This spindle carries a levitated vacuum pump's aluminium rotor at 32,500 rpm; 400 are needed a year. Down from the rotor's seat, a fixed ring of 56 mm bore starts at 16.5 mm, a 40 mm bore landing bearing lies at 19 to 31, a laminated ring of 28 mm bore at 37 to 75, a magnet between two collars, all of about 27 mm bore, at 75 to 119, another laminated ring of 26 mm bore at 119 to 157, two 20 mm bore landing bearings at 164 to 178, and a thrust disc of 14 mm bore from there to 198, held by an M10 nut. The rotor has a 24.02 mm pilot, 5 mm long, and six M6 vented screws on a 48 mm circle, high vacuum above and exhaust gas below; in a power failure it lands with 0.12 mm radial and 0.15 mm axial play.

All the rings slide on from the lower end, so their seats step up: about 26, 27 and 28 mm. Each ring passes the seats below its own freely. The laminated rings get 0.01 mm of grip a side, the collars 0.02 mm. The upper laminated ring stops against the upper journal's shoulder. Grinding can't leave a sharp inner corner there, and the ring's bore edge is unbroken, so the wheel's rounded corner would hold it off by up to that corner's radius. The seat therefore ends in an undercut, 2 mm wide and 0.3 mm deep, and the ring sits home. The undercut and the shoulder's face are turned with a tool of 0.2 mm nose radius, whose corner stays below the ring's bore; only the seat is ground.

The landing journals are 39.76 and 19.76 mm across, which gives the 0.12 mm of play. Bearings strike them at full speed, so the shaft is 420 steel, turned, hardened to 50 HRC, ground and balanced. A 24 mm shoulder above the lower bearings stops the shaft's drop.

The top flange is 60 mm across and 15 mm thick, 1.5 mm clear of the fixed ring. A free ring at its rim's 102 m/s would see 7,750 × 102² = 81 MPa; the flange, held together by its middle, sees less. Even three times that at the screw holes, 243 MPa, is far below the 1,300 MPa or so at which this steel yields.

The rotor's pilot enters a 24 mm socket. Aluminium expands more than steel, so heat tightens this fit. The M6 holes are blind; through holes would let exhaust gas up past the vented screws.

The part in CadQuery (millimetres):

```python
"""Shaft, with its lower end at z = 0 and z upward; the rotor's seat is the top face, at z = 208."""

import cadquery as cq

ROTOR_SCREWS = dict(m=6, r=24, n=6, start=0)
PITCH = {3: 0.5, 4: 0.7, 5: 0.8, 6: 1, 8: 1.25, 10: 1.5, 12: 1.75}
FOOT_H = 25
LEG_H = 36
BASE_H = 76
CHANNEL_Z = 53
BELL_H = 126
PILOT_R = 12
PILOT_H = 5
WEB_Z = BELL_H + PILOT_H
COLUMN_SPIGOT = 6
CORE_GAP = 12
SLEEVE_R = 19
STUB_R = 7
SHAFT_THREAD = 10
SHAFT_FLANGE_R = 30
SHAFT_FLANGE_T = 15
FLANGE_TAPPED = 9
LOW_SEAT, MOTOR_SEAT, TOP_SEAT = 13, 13.5, 14  # stepped, so that each ring is tight on its own seat only
SLEEVE_SHRINK = 0.01
COLLAR_SHRINK = 0.02
RADIAL_GAP = 0.3
RADIAL_PLAY = 0.12
TOUCH_GAP = 0.15
POLE_R = SLEEVE_R + RADIAL_GAP
SENSOR = dict(h=4, bore=POLE_R, teeth=8, tooth=9, slot=38, build=3.5, start=22, coil=13)
RADIAL = dict(h=18, bore=POLE_R, teeth=8, tooth=9, slot=38, build=5.15, start=24, coil=12.5)  # 130 N a pole pair at 2.4 A
MOTOR = dict(h=24, bore=20.5, teeth=6, tooth=10, slot=35.5, build=6, start=22.1, coil=11)  # 0.16 N m at 4.5 A: full speed in 6 minutes
MODULES = [SENSOR, RADIAL, MOTOR, RADIAL, SENSOR]
TOP_BEARING, LOW_BEARING = dict(bore=20, r=31, h=12), dict(bore=10, r=16, h=7)  # 61908 and 61804
HOUSING_H = 18
HOUSING_LIP = 3.8
LIP_PLAY = 1.2  # gap between the lower bearings' housing and the fixed cores above it
YOKE_H = 13
YOKE_GAP = 7
SHAFT_NUT_R = 12
SHAFT_NUT_H = 10
BASE_Z = FOOT_H + LEG_H
DECK_Z = BASE_Z + BASE_H
COLUMN_Z = BASE_Z + CHANNEL_Z - COLUMN_SPIGOT
CORE_Z = [COLUMN_Z + HOUSING_LIP + LIP_PLAY + sum(m["h"] + CORE_GAP for m in MODULES[:k]) for k in range(len(MODULES))]
HOUSING_Z = COLUMN_Z - HOUSING_H
THRUST_Z = HOUSING_Z - YOKE_H - YOKE_GAP
SHAFT_Z = THRUST_Z - SHAFT_NUT_H
SLEEVE_H, COLLAR_H = 38, 10
SLEEVE_Z = [CORE_Z[2] - COLLAR_H - SLEEVE_H, CORE_Z[2] + MOTOR["h"] + COLLAR_H]
SHAFT_STEPS = [(r, z - SHAFT_Z) for r, z in [
    (SHAFT_THREAD / 2, THRUST_Z + 4), (STUB_R - 0.005, HOUSING_Z - TOUCH_GAP),
    (LOW_BEARING["bore"] - RADIAL_PLAY, HOUSING_Z + 2 * LOW_BEARING["h"] + TOUCH_GAP), (SHAFT_NUT_R, SLEEVE_Z[0] - 1),
    (LOW_SEAT + SLEEVE_SHRINK, SLEEVE_Z[0] + SLEEVE_H + 0.5), (MOTOR_SEAT + COLLAR_SHRINK, SLEEVE_Z[1] + 0.5),
    (TOP_SEAT + SLEEVE_SHRINK, SLEEVE_Z[1] + SLEEVE_H), (TOP_BEARING["bore"] - RADIAL_PLAY, DECK_Z + WEB_Z - SHAFT_FLANGE_T),
    (SHAFT_FLANGE_R, DECK_Z + WEB_Z)]]
SHAFT_RELIEF = dict(r=3.9, z0=SHAFT_STEPS[0][1] - 3, z1=SHAFT_STEPS[0][1])
# The grinding wheel runs out here, so that the upper laminated ring sits home on its shoulder
SEAT_RELIEF = dict(r=TOP_SEAT + SLEEVE_SHRINK - 0.3, z0=SHAFT_STEPS[6][1] - 2, z1=SHAFT_STEPS[6][1])
SHAFT_L = SHAFT_STEPS[-1][1]
PILOT_FLOOR = SHAFT_L - PILOT_H - 2
SHAFT = [*[corner for (r0, z), (r1, _) in zip([(0, 0), *SHAFT_STEPS], SHAFT_STEPS)
           for corner in ((r0, z, 0.5 * (r1 == SHAFT_FLANGE_R)), (r1, z, 0.5 if r1 - r0 > 1 else 0.2))],
         (SHAFT_FLANGE_R, SHAFT_L, 0.5), (PILOT_R, SHAFT_L, 0.5), (PILOT_R, PILOT_FLOOR, 0.5), (0, PILOT_FLOOR, 0)]


def corners(profile):
    """A half section's points, with its chamfers cut."""
    points = []
    for before, (r, z, edge), after in zip(profile[-1:] + profile, profile, profile[1:] + profile[:1]):
        here = cq.Vector(r, z)
        points += [here + (cq.Vector(*p[:2]) - here).normalized() * edge for p in (before, after)] if edge else [here]
    return [(p.x, p.y) for p in points]


def relief(groove):
    """The ring that a groove takes off the shaft."""
    return (
        cq.Workplane("XY", origin=(0, 0, groove["z0"]))
        .circle(groove["r"] + 5)
        .circle(groove["r"])
        .extrude(groove["z1"] - groove["z0"])
    )


shaft = cq.Workplane("XZ").polyline(corners(SHAFT)).close().revolve(360, (0, 0, 0), (0, 1, 0))

m = ROTOR_SCREWS["m"]
result = (
    shaft.cut(relief(SHAFT_RELIEF))
    .cut(relief(SEAT_RELIEF))
    .copyWorkplane(cq.Workplane("XY", origin=(0, 0, SHAFT_L)))
    .polarArray(ROTOR_SCREWS["r"], ROTOR_SCREWS["start"], 360, ROTOR_SCREWS["n"])
    .cboreHole(m - PITCH[m], m, FLANGE_TAPPED, FLANGE_TAPPED + 3 * PITCH[m])  # blind: exhaust gas lies below
)
```
